Needed: the fixed bearing support of a small vertical ball screw, 200 a year. Datum: the screw's axis, at the height of the fixing screws; x right, y back, z up.

- Backplate: face at y 28. Two M4 screws come through it at x ±8 and two 4 mm dowels at x ±17, all at z 0.
- Bearings: two, 19 mm outside and 6 wide, side by side on the screw. The lower one starts at z −4.2; below it the screw's neck is 11 mm thick.
- A shim of 0.2 to 0.55 mm parts the outer rings. The upper ring must stand 0.03 to 0.08 mm proud, under a 2 mm clamping plate with M3 screws at x ±14.
- A rubber stop with an M4 stud hangs at (−23, 2), from a face at z −8.
- The screw pushes or pulls with up to 260 N.

The screw's force acts 28 mm in front of the backplate, so the block is a short bracket as well as a bearing seat. I mill it from aluminium 6061-T6, 51 by 43 by 16 mm, and bore the seat.

The seat is 12.2 mm deep. Two 6 mm rings and a 0.25 mm shim make 12.25, so the upper ring stands 0.05 proud and the plate clamps both outer rings. Under them a 16.5 mm bore clears the screw's neck and leaves a ledge 3.8 mm thick for the lower ring.

The moment is 260 × 28 = 7.3 N m. Against the block's edge, 8 mm from the M4 screws, that puts about 455 N on each, which they hold easily. The dowels, 34 mm apart, keep the axis in place when the block is taken off and refitted.

The block reaches 29 mm to the left and only 22 to the right, because the rubber stop's M4 thread goes through on that side.

The part in build123d (millimetres):

```python
"""Thrust block. Here z 0 is its underside, 8 mm below the fixing screws; x and y are the brief's."""

from build123d import *

def grid(us, vs):
    return [(u, v) for u in us for v in vs]


def both(half, middle=0):
    return (middle - half, middle + half)


TOP, BOTTOM, RIGHT, LEFT, BACK, FRONT = (0, 0, 1), (0, 0, -1), (1, 0, 0), (-1, 0, 0), (0, 1, 0), (0, -1, 0)
PITCH = {2: 0.4, 3: 0.5, 4: 0.7, 5: 0.8, 6: 1, 8: 1.25}
SLIP = {4: 4.02, 6: 6.02}
DOWEL_DEPTH = 7.5
LEAD_IN = 0.5
BACK_Y = 56
SCREW_AT = (46, 28)
SEAT_T = 16
PAIR_W, PAIR_SHIM, PAIR_NIP = 6, 0.25, 0.05  # the upper outer ring stands proud of its seat, so that the retainer clamps both
PAIR_TOP = SEAT_T + PAIR_NIP
PAIR_Z = PAIR_TOP - 2 * PAIR_W - PAIR_SHIM
SHELF_SCREWS = both(8)
SHELF_DOWELS = both(17)
RETAINER_SCREWS = grid(both(14), [0])
TOP_BUMPER = (-23, 2)
FACING = {TOP: Rot(0, 0, 0), BOTTOM: Rot(180, 0, 0), RIGHT: Rot(0, 90, 0), LEFT: Rot(0, -90, 0), BACK: Rot(-90, 0, 0), FRONT: Rot(90, 0, 0)}
CUT = Mode.SUBTRACT
UNDER = (Align.CENTER, Align.CENTER, Align.MAX)
CENTRE = [(0, 0)]


def spots(side, level, points):
    """Places on the face that looks to `side`; a point gives the two other coordinates in the order x, y, z."""
    return [Pos((level, u, v) if side[0] else (u, level, v) if side[1] else (u, v, level)) * FACING[side] for u, v in points]


def outline(corners):
    """A sketch through corners (u, v) or (u, v, radius)."""
    points = [c[:2] for c in corners]
    area = sum(a[0] * b[1] - a[1] * b[0] for a, b in zip(points, points[1:] + points[:1]))
    with BuildSketch() as sketch:
        Polygon(*(points if area > 0 else points[::-1]), align=None)
        for u, v, radius in (c for c in corners if len(c) == 3 and c[2]):
            fillet(sketch.vertices().sort_by_distance((u, v, 0))[0], radius)
    return sketch.sketch


def prism(axis, section, span, mode=Mode.ADD):
    """Extrudes a sketch, or a list of corners, along X, Y or Z."""
    plane, way = {"X": (Plane.YZ, RIGHT), "Y": (Plane.XZ, BACK), "Z": (Plane.XY, TOP)}[axis]
    sketch = outline(section) if isinstance(section, list) else section
    extrude(Pos(Vector(way) * min(span)) * (plane * sketch), amount=abs(span[1] - span[0]), dir=way, mode=mode)


def holes(side, level, points, d, depth):
    with Locations(*spots(side, level, points)):
        Cylinder(d / 2, depth, align=UNDER, mode=CUT)


def tapped(side, level, points, m, depth, blind=False):
    holes(side, level, points, m, depth)
    if blind:
        holes(side, level, points, m - PITCH[m], depth + 2 * PITCH[m])


def seats(side, level, points, d, depth, lead_in=LEAD_IN):
    """Bores with a chamfered mouth."""
    holes(side, level, points, d, depth)
    with Locations(*spots(side, level, points)):
        Cone(d / 2, d / 2 + lead_in, lead_in, align=UNDER, mode=CUT)


def bearing_pair_seat():
    """A seat for two 698 bearings, with the retainer's screws."""
    seats(TOP, SEAT_T, CENTRE, 19, SEAT_T - PAIR_Z)
    holes(TOP, SEAT_T, CENTRE, 16.5, SEAT_T)
    tapped(TOP, SEAT_T, RETAINER_SCREWS, 3, 8, blind=True)


back = BACK_Y - SCREW_AT[1]
with BuildPart() as part:
    prism("Z", [(-29, -15, 3), (22, -15, 3), (22, back), (-29, back)], (0, SEAT_T))
    bearing_pair_seat()
    tapped(TOP, SEAT_T, [TOP_BUMPER], 4, SEAT_T)
    tapped(BACK, back, grid(SHELF_SCREWS, [SEAT_T / 2]), 4, 8, blind=True)
    holes(BACK, back, grid(SHELF_DOWELS, [SEAT_T / 2]), SLIP[4], DOWEL_DEPTH)

result = part.part
```
